Inside the hollow steel pedestal of a take-out robot, two identical cross walls keep the box from going out of square when the robot's arm reaches out to one side.

- Side plates: mild steel, 8 mm thick, inner faces 184 mm apart.
- Foot plate below and top plate above, also mild steel: 213.5 mm between their faces.
- Load: the box is twisted with 1.9 kN·m; assume one wall takes it all.
- It sits inside a painted structure in an oily hall and is never removed.
- Two per robot, 600 a year.

Four steel faces surround this wall, so it is a plain S235 plate, 184 × 213.5 mm, laser-cut and welded to the foot and the sides before the top plate goes on. There is nothing to bend or machine.

The twist sets up a shear flow of 1,900,000 / (2 × 184 × 213.5) = 24 N/mm round the box, or 4.4 kN across the width. The plate has a 70 mm hole in its middle, so the narrowest section is 114 mm wide. At 8 mm thickness the shear stress there is 4.9 MPa. Strength would allow much less, but 8 mm matches the side plates, so both sides of the weld heat alike and the shop cuts them from the same sheet.

CAD program (build123d, mm):

```python
"""Pedestal rib."""

from build123d import *

RIGHT = (1, 0, 0)
RISING = (Align.CENTER, Align.CENTER, Align.MIN)


def facing(point, way, x_dir=None):
    return Plane(point, x_dir=x_dir, z_dir=way).location


def both(middle, offset):
    return (middle - offset, middle + offset)


BEAM_W = 200
BEAM_Z = 260
FOOT_T = 11.5
PLATEN_T = 20
FOOT_Z = PLATEN_T + FOOT_T
SIDE_T = 8
TOP_T = 15
TOP_Z = BEAM_Z - TOP_T
RIB_HOLE = 70
CUT = Mode.SUBTRACT


def block(x, y, z, mode=Mode.ADD):
    with Locations((min(x), min(y), min(z))):
        Box(max(x) - min(x), max(y) - min(y), max(z) - min(z), align=Align.MIN, mode=mode)


def rod(d, z, mode=Mode.ADD, at=Location()):
    with Locations(at * Pos(0, 0, min(z))):
        Cylinder(d / 2, max(z) - min(z), align=RISING, mode=mode)


INSIDE_Y = both(0, BEAM_W / 2 - SIDE_T)

height = TOP_Z - FOOT_Z
with BuildPart() as rib:
    block(both(0, SIDE_T / 2), INSIDE_Y, (0, height))
    rod(RIB_HOLE, both(0, SIDE_T), CUT, facing((0, 0, height / 2), RIGHT))

result = rib.part
```
